Keep water out of a boat's battery hatch, to IP67, under a lid the crew opens every few hours.

Seen from above, the lid is a shield, 261 mm long and 340 mm wide. Its rear edge has a notch about 200 mm wide and 23 mm deep, and its sides curve in to a nose 108 mm wide. Along this whole outline lid and rim face each other with flat lands that reach 10 mm inward from the edge.

At the three latches the lands close to 6 mm. Between latches the plastic bows and the gap opens to 7 mm, later to 7.5 mm as it creeps. Together the latches pull about 245 N, spread over roughly 1 m of seal. The part is glued to the lid. 200 a year.

The gap varies by 1.5 mm, so the seal has to be thick and soft rather than thin and firm. I take closed-cell sponge, 10 mm thick. At the latches it is squeezed to 6 mm, by 40%; in a 7 mm gap by 30%, and after creep in 7.5 mm still by 25%. A 7 mm sponge would just touch between the latches and leak.

The pull sets the softness: 245 N over 1 m is about 0.25 N per mm of seal. At a mean squeeze of 3.5 mm the foam may resist with no more than 0.07 N per mm of length for each mm of squeeze.

The ring is 8 mm wide and starts 2 mm inside the lid's edge, so it lies wholly on the 10 mm lands. It is die-cut from sheet in one piece, with no butt joint that could open.

CAD program (FreeCAD, mm):

```python
"""Lid seal. Soft closed-cell sponge (0.07 N/mm a mm), glued under the lid. The two rear latches pull 75 N each and the one at the nose 95 N:
that squeezes it by 40% beside them, and by 30% at the least between them, 25% once the plastic has crept."""

import math

import FreeCAD as App
import Part
from FreeCAD import Vector

PORT, STARBOARD = 1, -1
LID_EAR, LID_NOTCH, LID_HALF = -23, (100, 113), 170
LID_BULGE, LID_NOSE = (130, 134), (238, 54)
SEAL_T = 10
SEAL_W = 8
SEAL_EDGE = 2


def lid_outline(height, grow=0.0):
    """The shield: two ears with a notch between them, curved sides and a square nose."""
    # The curved side, moved out by grow
    curve = Part.Circle(Vector(LID_EAR, LID_HALF, 0), Vector(*LID_BULGE, 0), Vector(*LID_NOSE, 0))
    center, radius = curve.Center, curve.Radius + grow

    def on_curve(x):
        return x, center.y + math.sqrt(radius**2 - (x - center.x) ** 2)

    # Both corners of the notch turn by the same angle, so they move alike
    turn = math.atan2(-LID_EAR, LID_NOTCH[1] - LID_NOTCH[0])
    shift = grow * math.tan(turn / 2)
    rear = (-grow, LID_NOTCH[0] - shift)
    notch = (LID_EAR - grow, LID_NOTCH[1] - shift)
    ear = on_curve(LID_EAR - grow)
    bulge = on_curve(LID_BULGE[0])
    nose = on_curve(LID_NOSE[0] + grow)

    def points(side, *places):
        return [Vector(x, side * y, 0) for x, y in places]

    back = Part.makePolygon(points(STARBOARD, ear, notch, rear) + points(PORT, rear, notch, ear))
    port = Part.Arc(*points(PORT, ear, bulge, nose)).toShape()
    front = Part.LineSegment(*points(PORT, nose), *points(STARBOARD, nose)).toShape()
    starboard = Part.Arc(*points(STARBOARD, nose, bulge, ear)).toShape()
    wire = Part.Wire([*back.Edges, port, front, starboard])
    block = Part.Face(wire).extrude(Vector(0, 0, height))

    def corners(wanted):
        upright = [e for e in block.Edges if abs(e.CenterOfMass.z - height / 2) < 1e-4]
        return [e for e in upright if wanted(e.CenterOfMass)]

    block = block.makeFillet(22 + grow / 2, corners(lambda c: c.x < 0 and abs(c.y) > LID_HALF - 15))
    block = block.makeFillet(9, corners(lambda c: abs(c.y) < LID_NOTCH[1] + 15))
    return block


seal = lid_outline(SEAL_T, -SEAL_EDGE).cut(lid_outline(SEAL_T, -SEAL_EDGE - SEAL_W))

result = seal
Part.show(result)
```
